A servo gearmotor's fixed outer gear, which also forms a visible band of its body. 1,500 are needed a year. Distances run rearward from its joint with the front flange.

- Meshes with three planets: 27 straight teeth, module 0.6, 20°, 13 mm wide from 13.1 mm, on a 13.5 mm orbit. The sun has 18 teeth.
- Reaction at peak: 7.2 N m.
- Front flange: spigot 46.97 mm across, 8 mm long. Its O-ring, in a groove from 3 to 4.3 mm, seals in the ring's front bore.
- Planet carrier: 41 mm across, turning inside the teeth.
- Housing: seat at 5 mm; bore 52 mm, free to 24 mm behind that seat.
- Four M3 clamp screws pass at radius 29 mm, 61° and every 90°; a 3 mm dowel at radius 29 mm, 29°.
- M5 machine bolts at radius 35 mm, 45° and every 90°, go in from behind the flange with 8.5 mm heads.
- Outside stays within 60 mm square. Grease inside, splashing water outside.

Planets of 27 teeth round a sun of 18 call for 18 + 2 × 27 = 72 teeth. I turn the ring from 42CrMo4 tube, broach the teeth and harden it. Both spigot fits are then ground, because they centre the mesh.

The broach needs a clear way through. The front bore is 47 mm, wider than the 44.7 mm across the tooth roots, so it also takes the flange's spigot. The teeth are 16 mm long and overlap the planets at both ends.

A 5 mm collar is clamped between flange and housing and takes the torque through the joint. Its corners are scooped to a 16 mm circle so that the M5 heads pass. An O-ring groove lies on the rear spigot, ahead of the teeth, with 1.75 mm of wall beneath it. Nickel plating protects the exposed collar from rust.

The part in CadQuery (millimetres):

```python
"""Ring gear. z runs rearward from the front flange's mounting face, so the joint with the flange is at z = 13."""

import math
import cadquery as cq

FRAME = 60
FLANGE_END = 13                     # the flange's thickness
COLLAR_END = 18                     # the ring gear's collar lies between flange and housing
RELIEF_D = 68
SCOOP_D = 16
SCOOP_R = 36
SLIP = 0.03
EDGE, LEAD = 0.3, 0.6                   # edge break, lead-in
CORD_GROOVE_W = 1.3
CORD_GROOVE = 0.75
CLEAR = {2: 2.4, 2.5: 2.9, 3: 3.4}
DOWEL_HOLE = 3.1
MODULE, PRESSURE_ANGLE = 0.6, 20
SUN_TEETH = 18
PLANET_TEETH = 27
RING_TEETH = SUN_TEETH + 2 * PLANET_TEETH
THINNING = 0.015                        # on each wheel: with the needles' play, 10 arcmin of backlash at the output
RING_TIP_D = MODULE * RING_TEETH - 1
TEETH_START, TEETH_END = 25, 41
FLANGE_SPIGOT_D = 47
RING_D = 52


def polar(radius, angle):
    return radius * math.cos(math.radians(angle)), radius * math.sin(math.radians(angle))


def ring_of(radius, count, start=0):
    return [polar(radius, start + 360 / count * k) for k in range(count)]


def turn(point, angle):
    c, s = polar(1, angle)
    return point[0] * c - point[1] * s, point[0] * s + point[1] * c


FLANGE_SCREWS, FRONT_DOWEL = ring_of(29, 4, 61), polar(29, 29)
RING_OUT = [(RELIEF_D, FLANGE_END), (RELIEF_D, COLLAR_END), (RING_D - SLIP, COLLAR_END), (RING_D - SLIP, TEETH_END, LEAD)]
RING_IN = [(FLANGE_SPIGOT_D, FLANGE_END, LEAD), (FLANGE_SPIGOT_D, TEETH_START), (RING_TIP_D, TEETH_START, LEAD), (RING_TIP_D, TEETH_END, EDGE)]
RING_GROOVE = (RING_D - 2 * CORD_GROOVE, COLLAR_END + 2.5, CORD_GROOVE_W)


def bevelled(corners):
    """The points of a closed outline whose corners (a, b, chamfer) are cut off."""
    points = []
    for k, (a, b, *chamfer) in enumerate(corners):
        if not chamfer:
            points.append((a, b))
            continue
        for other in corners[k - 1], corners[(k + 1) % len(corners)]:
            share = chamfer[0] / math.dist((a, b), other[:2])
            points.append((a + (other[0] - a) * share, b + (other[1] - b) * share))
    return points


def flank(teeth, thickening, radii):
    """Points on the involute flank of a tooth that stands on +x."""
    pitch_r = MODULE * teeth / 2
    base_r = pitch_r * math.cos(math.radians(PRESSURE_ANGLE))

    def involute(r):
        angle = math.acos(min(1, base_r / r))
        return math.tan(angle) - angle

    half = (math.pi * MODULE / 2 + thickening) / (2 * pitch_r) + involute(pitch_r)
    return [polar(r, math.degrees(half - involute(r))) for r in radii]


def gear_section(teeth, side, z):
    """All teeth of a wheel, from the points of one flank."""
    section = cq.Workplane("XY", origin=(0, 0, z))
    for k in range(teeth):
        angle = 360 / teeth * k
        rise = [turn((x, -y), angle) for x, y in side]
        fall = [turn(p, angle) for p in reversed(side)]
        section = section.lineTo(*rise[0]) if k else section.moveTo(*rise[0])
        section = (
            section.spline(rise[1:], includeCurrent=True)
            .lineTo(*fall[0])
            .spline(fall[1:], includeCurrent=True)
        )
    return section.close()


GAP_ROOT_R, GAP_TIP_R = RING_TIP_D / 2 - 0.1, MODULE * (RING_TEETH / 2 + 1.25)
RING_GAP = flank(RING_TEETH, THINNING, [GAP_ROOT_R + (GAP_TIP_R - GAP_ROOT_R) * k / 4 for k in range(5)])

front = cq.Workplane("XY", origin=(0, 0, FLANGE_END))
length = TEETH_END - FLANGE_END

ring = (
    cq.Workplane("XZ")
    .polyline(bevelled([(d / 2, *rest) for d, *rest in RING_OUT + RING_IN[::-1]]))
    .close()
    .revolve(360, (0, 0, 0), (0, 1, 0))
)

groove_d, groove_start, groove_w = RING_GROOVE
groove = (
    cq.Workplane("XY", origin=(0, 0, groove_start))
    .circle(RING_D / 2)
    .circle(groove_d / 2)
    .extrude(groove_w)
)
ring = ring.cut(groove)

ring = (
    ring.intersect(front.rect(FRAME, FRAME).extrude(length))
    .cut(front.polarArray(SCOOP_R, 45, 360, 4).circle(SCOOP_D / 2).extrude(length))
    .cut(front.pushPoints(FLANGE_SCREWS).circle(CLEAR[3] / 2).extrude(length))
)

ring = (
    ring.cut(front.pushPoints([FRONT_DOWEL]).circle(DOWEL_HOLE / 2).extrude(COLLAR_END - FLANGE_END))
    .edges(cq.selectors.NearestToPointSelector((*FRONT_DOWEL, FLANGE_END)))
    .chamfer(EDGE)
)

ring = ring.cut(gear_section(RING_TEETH, RING_GAP, FLANGE_END).extrude(TEETH_END))

result = ring
```
